This outer deck plate of a 100 t transfer cart runs 3,000 mm along the cart and 1,355 mm across it, and joins other plates flush along its inner long edge and the short edge at the cart's centre. From the corner between those two edges, measured along and then across the cart, it clears flush round covers of 430 mm centred at (0, 605) and (1,935, 605), and a pair of hatch leaves centred at (967.5, 805) that together measure 582 by 832 mm with 10 mm corner radii. Its free outer corner follows the body's 90 mm radius. Blocks of 200 by 200 mm with 245 kN each may stand on it, over free spans of up to 360 mm. Twelve a year are built, into a deck that lies upside down.

Three openings and two welded edges shape this plate. The round holes are 434 mm, 2 mm clear of the covers all round. The hatch opening is 590 by 840 mm, 4 mm clear of the leaves. One cover is centred on the cross seam, so only half of its hole is cut here and the neighbouring plate brings the rest. Between each round hole and the hatch about 455 mm of plate remains.

I use 25.4 mm S355. On a 360 mm span the block bends a 560 mm strip with 15.9 kN m, or 265 MPa against a yield of 345.

The outline is laser-cut, with the 90 mm corner in the same cut. The two joining edges are bevelled at 30 degrees from below and keep a 3 mm root face under the top surface, so the main weld is laid while the deck is upside down. The two outer edges need no bevel.

The part in build123d (millimetres):

```python
"""Deck bay plate."""

import math
from build123d import *

PLATE = 25.4
LENGTH = 6000
WIDTH = 4200
CORNER_R = 90
END = LENGTH / 2
SIDE = WIDTH / 2
COVER_AT = (-230, -1820)
COVER_D = 260
COVER_GAP = 4
SWIVEL_COVER_D, SWIVEL_COVER_GAP = 430, 2  # a flush cover over each swivel
HATCH_Y = 1550
HATCH_W = 590
HATCH_L = 840
SEAM_Y, SEAM_ROOT, SEAM_ANGLE = 745, 3, 60  # the deck's butt welds: a V from below, and a sealing run from above that is ground flush
SET_X = 1935
SET_Y = 1350
BAY_X = SET_X / 2


def span(x0, x1, y0, y1, r=0):
    """A rectangle between limits."""
    with BuildSketch(mode=Mode.PRIVATE) as s:
        with Locations(((x0 + x1) / 2, (y0 + y1) / 2)):
            RectangleRounded(abs(x1 - x0), abs(y1 - y0), r) if r else Rectangle(abs(x1 - x0), abs(y1 - y0))
    return s.sketch


def outline(points, rounds=None, plane=Plane.XY):
    """A polygon; rounds maps the number of a corner to its radius."""
    with BuildSketch(plane, mode=Mode.PRIVATE) as s:
        Polygon(*points, align=None)
        for k, r in (rounds or {}).items():
            fillet(s.vertices().sort_by_distance((*points[k], 0))[0], r)
    return s.sketch


def discs(points, d):
    return Sketch([Face(Wire.make_circle(d / 2, Plane.XY.shift_origin((x, y, 0)))) for x, y in points])


def slots(points, length, width):
    with BuildSketch(mode=Mode.PRIVATE) as s:
        with Locations(*points):
            SlotOverall(length, width)
    return s.sketch


def opening(length, width, r=0, more=0):
    """A round, an oval or a rectangle with round corners, grown by more."""
    length, width = length + more, width + more
    return span(-length / 2, length / 2, -width / 2, width / 2, r + more / 2) if r else slots([(0, 0)], length, width) if length > width else discs([(0, 0)], width)


def deck_quarter(sx, sy):
    """An outer plate as cut, about the deck's middle."""
    with BuildSketch(mode=Mode.PRIVATE) as s:
        add(outline([(0, sy * SEAM_Y), (sx * END, sy * SEAM_Y), (sx * END, sy * SIDE), (0, sy * SIDE)], {2: CORNER_R}))  # deck in six butt-welded plates
        add(discs([(x, sy * SET_Y) for x in (0, sx * SET_X)], SWIVEL_COVER_D + 2 * SWIVEL_COVER_GAP), mode=Mode.SUBTRACT)
        if sy > 0:
            add(Pos(sx * BAY_X, HATCH_Y) * opening(HATCH_W, HATCH_L, 10 + COVER_GAP), mode=Mode.SUBTRACT)
        elif sx < 0:
            add(discs([COVER_AT], COVER_D + 2 * COVER_GAP), mode=Mode.SUBTRACT)
    return s.sketch


def deck_plate(blank):
    """Bevelled along the seams."""
    root, half = PLATE / 2 - SEAM_ROOT, PLATE * math.tan(math.radians(SEAM_ANGLE / 2))
    with BuildPart(mode=Mode.PRIVATE) as p:
        extrude(blank, amount=PLATE / 2, both=True)
        for plane, u in ((Plane.XZ, 0), (Plane.YZ, -SEAM_Y), (Plane.YZ, SEAM_Y)):
            extrude(outline([(u, root), (u - half, root - PLATE), (u + half, root - PLATE)], plane=plane), amount=LENGTH, both=True, mode=Mode.SUBTRACT)
    return p.part


with BuildPart() as p:
    add(deck_plate(deck_quarter(1, 1)))

result = p.part
```
